The power receptacle on our servo motor can't sit directly on the housing: its solder cups would meet what lies beneath. Provide the piece between them, sealed against dust and drips at both faces.

Everything is measured from the receptacle's centre line and the housing's top face. The receptacle has a flange 28.6 mm square, M2.5 screws on a 23 mm square, and a rear barrel of 20.9 mm. Its cups reach 6 mm below the flange. The screws pass on into threads in the housing.

On the housing, within 10 mm of the centre line, are a lead grommet and an earth tag 2.9 mm high. Four leads must bend and twist in the space. They carry 160 V and the earth, so the piece and the receptacle's metal shell must be earthed to the housing through bare faces. The housing's flat is 30 mm wide. Bought O-rings of 24 × 1 mm are in stock. Keep the flange no more than 15 mm above the housing. Plugging is by hand. 400 a year.

The piece is a hollow square block, 30 mm wide like the housing's flat, milled from 6061-T6 and black anodised, except on its two end faces. These are masked and stay bare, because anodising insulates and the earth must pass from the housing through the piece to the receptacle's shell. The housing must be bare where the piece stands on it, too. Metal gives the screws a firm stack that doesn't creep.

Its height is 10.5 mm. The cups then end 4.5 mm above the housing, 1.6 mm over the earth tag, and the leads have the whole 22 mm bore to twist in. That bore also clears the receptacle's barrel by 0.55 mm all round.

Each face has a ring groove for an O-ring, 24 mm inside, 1.5 mm wide and 0.75 mm deep. When metal meets metal the 1 mm cord is squeezed by a quarter, however hard the screws are tightened. The groove leaves 1 mm of wall to the bore and about 1.3 mm to the screw holes, so the screws stay outside the seal.

Four 2.9 mm holes let the receptacle's own screws clamp the whole stack. The outer corners have a 3 mm radius.

The model, in CadQuery:

```python
"""Connector riser."""

import cadquery as cq

CLEAR = {2.5: 2.9, 3: 3.4, 4: 4.5, 5: 5.5}
LEAD_IN = 0.4  # chamfer round the outer top edge
TOWER_W = 30
TOWER_R = 3
RISER_H = 10.5
SOCKET_SQUARE = 23
SOCKET_HOLE = 22
SOCKET_SCREWS = [(s * SOCKET_SQUARE / 2, t * SOCKET_SQUARE / 2) for s in (-1, 1) for t in (-1, 1)]
O_RING, O_GROOVE = (24, 1), (1.5, 0.75)  # bore, cord; width, depth: squeezed by a quarter when the metal faces meet


def make_ring(bore, outside, length):
    return cq.Workplane("XY").circle(outside / 2).circle(bore / 2).extrude(length)


riser = (
    cq.Workplane("XY")
    .rect(TOWER_W, TOWER_W)
    .extrude(RISER_H)
    .edges("|Z")
    .fillet(TOWER_R)
    .faces(">Z")
    .edges()
    .chamfer(LEAD_IN)
    .faces(">Z")
    .workplane(origin=(0, 0, RISER_H))
    .hole(SOCKET_HOLE)
    .pushPoints(SOCKET_SCREWS)
    .hole(CLEAR[2.5])
)

width, depth = O_GROOVE
groove = make_ring(O_RING[0], O_RING[0] + 2 * width, depth)
for z in (0, RISER_H - depth):
    riser = riser.cut(groove.translate((0, 0, z)))

result = riser
```
